- Rear half of the left thigh cover on a standing show robot. Robot and cover do not move at the hip or knee.
- Heights are from the floor, other sizes from the leg post's axis; the robot's middle is 102 mm inboard.
- Clamps on the post: 48.3 mm steel tube, undrilled.
- Front half: joins in the plane through the post's axis, with pilots for 4.2 mm tapping screws 32 mm each side, at 790 and 920.
- Knee cover below: 100 wide, 48 behind the axis at its top end, height 735. Its end must not show.
- Pelvis cover above: its lower edge is a V, 964 high at the robot's middle, rising 0.32 mm for each mm outward. Its side face stands 166 mm from the robot's middle, and its back, in line with the post, about 88 behind the post's axis. The joint should look like a fine, even line.
- Must stay clear of the other thigh, 204 mm away between axes.
- Indoors, knocks only; 10 a year.

The pelvis's V makes this piece one-handed. Its top edge follows the same slope, 1.5 mm lower, from about 971 on the inside to 1,015 on the outside. Print and paint tolerances do not close that gap. The top also takes the pelvis's outline. A thigh that keeps both its sides alike up to the joint has its side face 176 mm from the robot's middle, 10 mm outside the pelvis's, and from above a slot of up to 7.5 mm shows between them; at the back it is the pelvis that stands out, by about 10 mm in line with the post. So at the joint the side face stands 64 from the post's axis and the back 88, and the two surfaces lie within about 1 mm of each other from the seam to some 35 mm inboard of the post. There the cover turns off to its inner side, and the pelvis's back runs on alone toward the other leg.

The front half's designer is asked to use the same sections, so that the seam has no step: at the top its side face comes in by 10 mm too, and its outer front corner goes back by about 20.

About 300 mm of shell on a single clamp could rock, so there are two collars, at 790 and 920. Each is 30 mm high, 3.5 thick, and tied to the skin by a 3 mm rib. A 0.4 mm set-back at the seam lets the four screws pull them tight on the tube. Tunnels of 9 mm lead to the heads from behind.

The lower edge lies at about 716 to 721, and so covers the top 14 mm or more of the knee cover. The skin is 2.5 mm thick and reaches at most 73 mm inward from the post's axis, which leaves 58 between the thighs.

Sintered PA12, painted, suits ten curved pieces a year, for which a mould is out of reach.

CAD program (build123d, mm):

```python
"""Left thigh rear. x is forward, y to the robot's left, z up from the floor; the leg post's axis is at x = 15, y = 0."""

import math
from functools import cache
from build123d import *

BOTH = (1, -1)
FORMING = {2.2: (1.7, 2.6, 5), 2.9: (2.3, 3.3, 6.2), 4.2: (3.3, 4.7, 9)}  # thread-forming screw: pilot, clearance, room for its head
WALL, SEAM, CLAM_SEAT = 2.5, 0.8, 4.5  # printed armour; the gap between halves that clamp on a post; from their seam to the screws' heads
LEG_X, LEG_Y = 15, 102
POST_D = 48.3
POST_TOP = 1020
THIGH = [(680, (85, 33), (53, 57), (-9, 57), (-39, 31)), (740, (86, 35), (53, 62), (-11, 62), (-45, 33)), (860, (90, 39), (51, 71), (-20, 71), (-58, 38)), (1030, (67, 27), (48, 63), (-55, 63), (-79, -5), (-81, -55), (-26, -74), (48, -74), (76, -48))]  # the top row goes all round, and brings the cut edge onto the pelvis's outline
GROIN_Z, GROIN_RISE = 964, 0.32
LEG_BLEND, SADDLE_Y = (0.16, 0.3, 0.4, 0.4), 32
SADDLES = {"Ankle": [275], "Shin": [440], "Knee": [612], "Thigh": [790, 920]}
X, Y, Z = Vector(1, 0, 0), Vector(0, 1, 0), Vector(0, 0, 1)
ABOVE = (Align.CENTER, Align.CENTER, Align.MIN)
SIDE = Plane(origin=(0, 0, 0), x_dir=X, z_dir=-Y)
CUT, KEEP = Mode.SUBTRACT, Mode.INTERSECT


def at(point, way=Z, across=None):
    """A place whose z points along way."""
    way = Vector(way)
    return Plane(point, x_dir=across or (X if abs(way.normalized().X) < 0.9 else Y), z_dir=way).location


def symmetric(half):
    return [*half, *((-u, v) for u, v in reversed(half))]


def boss(points, way, d, length, mode=Mode.ADD):
    with Locations(*(at(p, way) for p in points)):
        Cylinder(d / 2, length, align=ABOVE, mode=mode)


def bore(points, way, d, depth):
    boss(points, way, d, depth, CUT)


def block(xs, ys, zs, mode=Mode.ADD):
    with Locations(tuple(sum(v) / 2 for v in (xs, ys, zs))):
        Box(*(abs(b - a) for a, b in (xs, ys, zs)), mode=mode)


def outline(corners, radius=0):
    with BuildSketch() as sketch:
        area = sum(a[0] * b[1] - b[0] * a[1] for a, b in zip(corners, [*corners[1:], corners[0]]))
        Polygon(*(corners if area > 0 else corners[::-1]), align=None)
        if radius:
            fillet(sketch.vertices(), radius)
    return sketch.sketch


def prism(plane, shape, low, high, mode=Mode.ADD):
    """A sketch on a plane, drawn out from low to high along the plane's normal."""
    extrude(plane.offset(low) * shape, amount=high - low, dir=plane.z_dir, mode=mode)


def blended(corners, blend, z=0):
    """A closed section through corners. blend: the share of each side that a corner takes up; None for one smooth curve."""
    points = [Vector(x, y, z) for x, y in corners]
    if blend is None:
        return Wire([Edge.make_spline(points, periodic=True, parameters=list(range(len(points) + 1)))])
    shares = blend if isinstance(blend, list) else [blend] * len(points)
    arcs = [(p + (points[k - 1] - p) * s, p, p + (points[(k + 1) % len(points)] - p) * s) for k, (p, s) in enumerate(zip(points, shares))]
    return Wire([e for a, b in zip(arcs, [*arcs[1:], arcs[0]]) for e in (Edge.make_bezier(*a), Edge.make_line(a[2], b[0]))])


def even(rows, count):
    """Rows of numbers at even steps, on curves that pass through the given ones and never overshoot."""
    steps = [math.hypot(b[0] - a[0], max(abs(v - u) for u, v in zip(a[1:], b[1:]))) for a, b in zip(rows, rows[1:])]
    rates = [[(v - u) / h for u, v in zip(a, b)] for a, b, h in zip(rows, rows[1:], steps)]
    slopes = [rates[0], *([2 * p * q / (p + q) if p * q > 0 else 0 for p, q in zip(a, b)] for a, b in zip(rates, rates[1:])), rates[-1]]
    out = []
    for i in range(count):
        s, k = i * sum(steps) / (count - 1), 0
        while k < len(steps) - 1 and s > steps[k]:
            s, k = s - steps[k], k + 1
        t, h = s / steps[k], steps[k]
        out.append([(1 + 2 * t) * (1 - t) ** 2 * a + t * (1 - t) ** 2 * h * p + t * t * (3 - 2 * t) * b + t * t * (t - 1) * h * q for a, b, p, q in zip(rows[k], rows[k + 1], slopes[k], slopes[k + 1])])
    return out


def inset(corners, by):
    """An anticlockwise outline with every side moved inward."""
    points, out = [Vector(p) for p in corners], []
    for k, p in enumerate(points):
        a, b = (Z.cross(d.normalized()) for d in (p - points[k - 1], points[(k + 1) % len(points)] - p))
        q = p + (a + b) * (by / (1 + a.dot(b)))
        out.append((q.X, q.Y))
    return out


def hull(rows, blend, wall=0, ruled=False, ends=(-1, 1), plane=Plane.XY):
    """A body lofted through rows. A row with half a section is the same on both sides of y = 0. With wall: the room inside it, whose ends are moved by ends."""
    rows = [(z, *corners, *([(x, -y) for x, y in reversed(corners)] if len(corners) == len(blend) else [])) for z, *corners in rows]
    flat = [[z, *(v for corner in corners for v in corner)] for z, *corners in rows]
    flat, wires = flat if ruled else even(flat, 7), []
    for k, (z, *values) in enumerate(flat):
        corners = list(zip(values[::2], values[1::2]))
        z += bool(wall) * (ends[0] if k == 0 else ends[1] if k == len(flat) - 1 else 0)
        wires.append(plane * blended(inset(corners, wall) if wall else corners, [*blend, *reversed(blend)], z))
    return Solid.make_loft(wires, ruled)


def clamshell_bosses(x, spots, screw, ahead=150):
    """Cut from a shell's room: the bosses that join its halves."""
    bore([(x + ahead, y, z) for y, z in spots], -X, FORMING[screw][2] + 3.2, 300)


def clamshell_holes(x, spots, screw):
    pilot, clear, head = FORMING[screw]
    bore([(x, y, z) for y, z in spots], X, pilot, 6 * screw - 8)
    bore([(x, y, z) for y, z in spots], -X, clear, CLAM_SEAT + 1)
    bore([(x - CLAM_SEAT, y, z) for y, z in spots], -X, head, 200)


def saddle_spots(name):
    return [(s * SADDLE_Y, z) for z in SADDLES[name] for s in BOTH]


def leg_shell(name, rows):
    with BuildPart() as room:
        add(hull(rows, LEG_BLEND, WALL))
        for z in SADDLES[name]:
            block((-100, 120), (-100, 100), (z - 1.5, z + 1.5), CUT)
            bore([(LEG_X, 0, z - 15)], Z, POST_D + 7, 30)
        clamshell_bosses(LEG_X, saddle_spots(name), 4.2, 19)
    with BuildPart() as part:
        add(hull(rows, LEG_BLEND))
        add(room.part, mode=CUT)
        bore([(LEG_X, 0, 0)], Z, POST_D, POST_TOP)
        clamshell_holes(LEG_X, saddle_spots(name), 4.2)
    return part.part


def groin(gap):
    """All below the V on which pelvis and thighs meet."""
    return outline(symmetric([(200, 600), (200, GROIN_Z + gap + 200 * GROIN_RISE), (0.5, GROIN_Z + gap)]))


@cache
def thigh():
    with BuildPart() as part:
        add(leg_shell("Thigh", THIGH))
        prism(SIDE, outline([(-80, 670), (110, 670), (110, 686), (72, 687), (44, 723), (-80, 714)]), -90, 90, CUT)
        prism(Plane.YZ, Pos(-LEG_Y, 0) * groin(-1.5), -100, 120, KEEP)
    return part.part


whole = thigh()
x = LEG_X
side = -1
gap = SEAM

with BuildPart() as part:
    add(whole)
    split(bisect_by=Plane.YZ.offset(x + side * gap / 2), keep=Keep.TOP if side > 0 else Keep.BOTTOM)

result = part.part
```
